The 327 mm long base beam of an indoor linear slide guides a belt-driven carriage; 2,000 are needed a year. Measured from the machine bed (z) and the mid-plane (y), it holds two hardened 6 mm rods at y ±16.7, z 39, which rollers press inwards with up to 147 N and down with 85 N; the rollers reach in to y 18.7 between z 33.5 and 44.5, and the carriage's skirts hang to z 31.5 outside y 21. A 15 mm belt runs out at z 40.5 and back at z 17.5, its clamp is 20.6 mm wide from z 36.5 to 41 and widens to 26.6 at z 45.8, each end takes a housing on four M4 screws at y ±7.5, z 8.5 and 29, and M5 drop-in nuts (20 series) underneath and M3 nuts at z 26 on both sides must fit anywhere along the length.

Everything except the end threads is the same along the length, so this is an extrusion in 6063-T6 with its ends milled square and its ports tapped. Most walls are 2.2 mm.

The upper trough is 22 mm wide with its floor at z 35. That leaves the clamp 0.7 mm a side and 1.5 mm below, and the trough's lips flare with the clamp. The belt returns in a closed chamber under a web.

Each rod seat wraps more than half of its rod. The rollers press the rods into these seats, so the crests above only have to retain them. They are extruded 0.3 mm open and rolled down once the rods are in.

Beside the rollers the rail narrows to y 18, which leaves 0.7 mm. Its full 45 mm width stops at z 30.5, 1 mm under the carriage. The four screw ports open into the chambers through 1.6 mm slits, so the die needs no separate thin cores for them.

The part in CadQuery (millimetres):

```python
"""Rail."""

import math
import cadquery as cq

PITCH = {3: 0.5, 4: 0.7, 5: 0.8, 6: 1.0}
MOUTH = 0.3  # chamfer at tapped holes
DIE_RADIUS = 0.4  # least corner of an extrusion
RAIL_L, RAIL_W, RAIL_H = 327, 45, 45
RAIL_WALL = 2.2
LEDGE_Z, STEP_Y, STEP_Z, NECK_Y = 30.5, 20, 32.3, 18
CREST_IN, CREST_OUT, CREST_R = 13.5, 17.5, 1.5
TROUGH_W, TROUGH_LIP_Z = 22, 41
TROUGH_Z = 35
HOLLOW_Z, HOLLOW_R, HOLLOW_DEEP = 13, 15, 1.7
HOLLOW_Y = RAIL_W / 2 - HOLLOW_DEEP + HOLLOW_R
FLUTES, FLUTE_STEP, FLUTE_R = 7, 5.4, 0.3  # the step in degrees
SIDE_SLOT_Z = 26
SIDE_SLOT = (3.6, 1.2, 5.8, 2.8)  # mouth, lip, width and depth of the room for ISO 4032 M3 nuts
BASE_SLOT = (6.2, 1.8, 11, 4.3, 2.6)  # the same, and its bevel: slot 6 of 20-series profiles, for drop-in M5 nuts
WEB_Z = 22.5  # the belt returns under this web
PORT_Y, PORT_Z, PORT_BOSS, PORT_SLIT, PORT_THREAD = 7.5, (8.5, 29), 7.4, 1.6, 13  # M4 screw ports
ROD_D, ROD_Y, ROD_Z = 6, 16.7, 39
SIDES = (-1, 1)
PORTS = [(s * PORT_Y, z) for z in PORT_Z for s in SIDES]
RODS = [(s * ROD_Y, ROD_Z) for s in SIDES]


def both_sides(half):
    """A closed outline that is symmetric about its upright axis, from its right half."""
    return half + [(-u, v) for u, v in reversed(half)] + half[:1]


def nut_slot(mouth, lip, width, depth, bevel=0):
    """The outline of a slot that runs inward along +v from a face at v = 0."""
    back = [(width / 2, lip + depth - bevel), (width / 2 - bevel, lip + depth)] if bevel else [(width / 2, lip + depth)]
    return both_sides([(mouth / 2, 0), (mouth / 2, lip), (width / 2, lip), *back])


side = RAIL_W / 2
inner = side - RAIL_WALL
_, lip, _, depth = SIDE_SLOT
slot_back = inner - lip - depth
web = WEB_Z - RAIL_WALL / 2
base_top = PORT_Z[0] + PORT_BOSS / 2 - 1
boss_out = PORT_Y + PORT_BOSS / 2
hollows = [cq.Location((s * HOLLOW_Y, HOLLOW_Z, 0), (0, 0, 1), 90 - s * 90) for s in SIDES]

lower_chamber = (
    cq.Sketch()
    .polygon(both_sides([(boss_out, base_top), (boss_out, RAIL_WALL), (inner, RAIL_WALL),
                         (inner, web - inner + slot_back), (slot_back, web)]))
    .push(hollows)
    .circle(HOLLOW_R + RAIL_WALL, mode="s")
    .reset()
    .vertices()
    .fillet(1)
    .reset()
)
upper_chamber = (
    cq.Sketch()
    .polygon(both_sides([(slot_back, WEB_Z + RAIL_WALL / 2), (slot_back, TROUGH_Z - RAIL_WALL)]))
    .push([(s * PORT_Y, TROUGH_Z) for s in SIDES])
    .slot(2 * (TROUGH_Z - PORT_Z[1]), PORT_BOSS, angle=90, mode="s")
    .reset()
    .vertices("<Y or >Y")
    .fillet(1)
    .reset()
)

on_crest = (cq.selectors.NearestToPointSelector((CREST_OUT, RAIL_H, 0))
            + cq.selectors.NearestToPointSelector((-CREST_OUT, RAIL_H, 0)))
flute_angles = [math.radians(FLUTE_STEP * (i - (FLUTES - 1) / 2)) for i in range(FLUTES)]
section = (
    cq.Sketch()
    .polygon(both_sides([(side, 0), (side, LEDGE_Z), (STEP_Y, LEDGE_Z), (STEP_Y, STEP_Z), (NECK_Y, STEP_Z),
                         (NECK_Y, ROD_Z - 1), (CREST_OUT, ROD_Z + 1), (CREST_OUT, RAIL_H), (CREST_IN, RAIL_H),
                         (TROUGH_W / 2, TROUGH_LIP_Z), (TROUGH_W / 2, TROUGH_Z)]))
    .polygon(nut_slot(*BASE_SLOT), mode="s")
    .push([cq.Location((s * side, SIDE_SLOT_Z, 0), (0, 0, 1), s * 90) for s in SIDES])
    .polygon(nut_slot(*SIDE_SLOT), mode="s")
    .reset()
    .vertices(-on_crest)
    .fillet(DIE_RADIUS)
    .reset()
    .vertices(on_crest)
    .fillet(CREST_R)
    .reset()
    .push(hollows)
    .circle(HOLLOW_R, mode="s")
    .push([(s * (HOLLOW_Y - HOLLOW_R * math.cos(a)), HOLLOW_Z + HOLLOW_R * math.sin(a))
           for s in SIDES for a in flute_angles])
    .circle(FLUTE_R, mode="s")
    .push(RODS)
    .circle(ROD_D / 2, mode="s")
    .push(PORTS)
    .circle((4 - PITCH[4]) / 2, mode="s")
    # the slits run from the ports into the chambers
    .push([(y, z + (0.3 if z < WEB_Z else -0.3) * PORT_BOSS) for y, z in PORTS])
    .rect(PORT_SLIT, 0.6 * PORT_BOSS, mode="s")
    .reset()
)

rail = cq.Workplane("YZ").placeSketch(section).extrude(RAIL_L / 2, both=True)
for chamber in (lower_chamber, upper_chamber):
    rail = rail.cut(cq.Workplane("YZ").placeSketch(chamber).extrude(RAIL_L / 2, both=True))

for s in SIDES:
    end = cq.Workplane(cq.Plane((s * RAIL_L / 2, 0, 0), (0, s, 0), (s, 0, 0)))
    rail = rail.copyWorkplane(end).pushPoints(PORTS).cskHole(4, 4 + 2 * MOUTH, 90, PORT_THREAD)

result = rail
```
